A camera gimbal is to be built and wired on the bench, then fitted under a drone in one go. Design the plate that it is built on. Datum: the pan axis, at the underside of the drone's lower plate; z up, mm.

The lower plate has an 86 mm square opening around the axis and M3 threads at (±74, ±22). Four gel dampers, 12 in diameter, stand on your plate inside the opening at (±33.9, ±33.9), with M3 threads in their ends. The pan motor, 60 in diameter, hangs through the middle and can swing 3 sideways. Below, the camera's yoke turns all round; its top is at z -5 and sweeps a radius of about 80.

The gimbal weighs 1.05 kg and pulls with up to 70 N in a hard landing. Outdoors, dry. 50 a year.

Height decides this part: only 5 mm lies between the drone's lower plate and the turning yoke. A 2 mm sheet and M3 button heads of 1.65 mm leave 1.35 mm free. I laser it from 6061, tumble it and anodise it.

The outline is a long octagon, 160 x 90 mm. It reaches out to the four frame screws at x ±74 and covers the 86 mm opening with 2 mm to spare on each long side. The 68 mm centre hole gives the 60 mm motor 4 mm all round, more than its 3 mm of swing.

Damper screws and frame screws pass through 3.4 mm holes. All heads face down, so once its leads are unplugged, four screws release the whole gimbal from below with its dampers still in place. Two 24 x 40 mm windows take out metal between the motor and the frame screws.

The model, in build123d:

```python
"""Gimbal plate. The whole gimbal is built, wired and tried on this plate, and comes off with it.

Here z = 0 is the plate's underside, which lies at z -2 from the brief's datum.
"""

import math
from build123d import *

PLATE_T = 2
CLEAR = {2: 2.4, 3: 3.4, 4: 4.5, 5: 5.5, 6: 6.6}  # ISO 273 medium
QUARTERS = [(1, 1), (-1, 1), (-1, -1), (1, -1)]


def four(x, y):
    return [(sx * x, sy * y) for sx, sy in QUARTERS]


def polar(r, angle):
    return r * math.cos(math.radians(angle)), r * math.sin(math.radians(angle))


def circle_of(d, count=4, first=45):
    return [polar(d / 2, first + 360 * k / count) for k in range(count)]


GIMBAL_WELL, GIMBAL_SCREWS = 86, four(74, 22)
PAN_HOLE = 68
DAMPERS = circle_of(96)
CUT = Mode.SUBTRACT


def holes(d, places):
    with Locations(*places):
        Circle(d / 2, mode=CUT)


def rounded_outline(corners):
    """A face through (x, y, radius) corners."""
    face = Face(Wire.make_polygon([c[:2] for c in corners]))
    for x, y, r in corners:
        if r:
            face = face.fillet_2d(r, [face.vertices().sort_by_distance((x, y, 0))[0]])
    return face if face.normal_at().Z > 0 else -face


(x, y), well = GIMBAL_SCREWS[0], GIMBAL_WELL / 2
with BuildPart() as p:
    with BuildSketch():
        add(rounded_outline([(a, b, 6) for s in (1, -1) for a, b in ((s * (x + 6), s * (y + 5)), (s * well, s * (well + 2)), (-s * well, s * (well + 2)), (-s * (x + 6), s * (y + 5)))]))
        Circle(PAN_HOLE / 2, mode=CUT)
        holes(CLEAR[3], DAMPERS + GIMBAL_SCREWS)
        with Locations((-56, 0), (56, 0)):  # lightening windows
            RectangleRounded(24, 40, 8, mode=CUT)
    extrude(amount=PLATE_T)

result = p.part
```
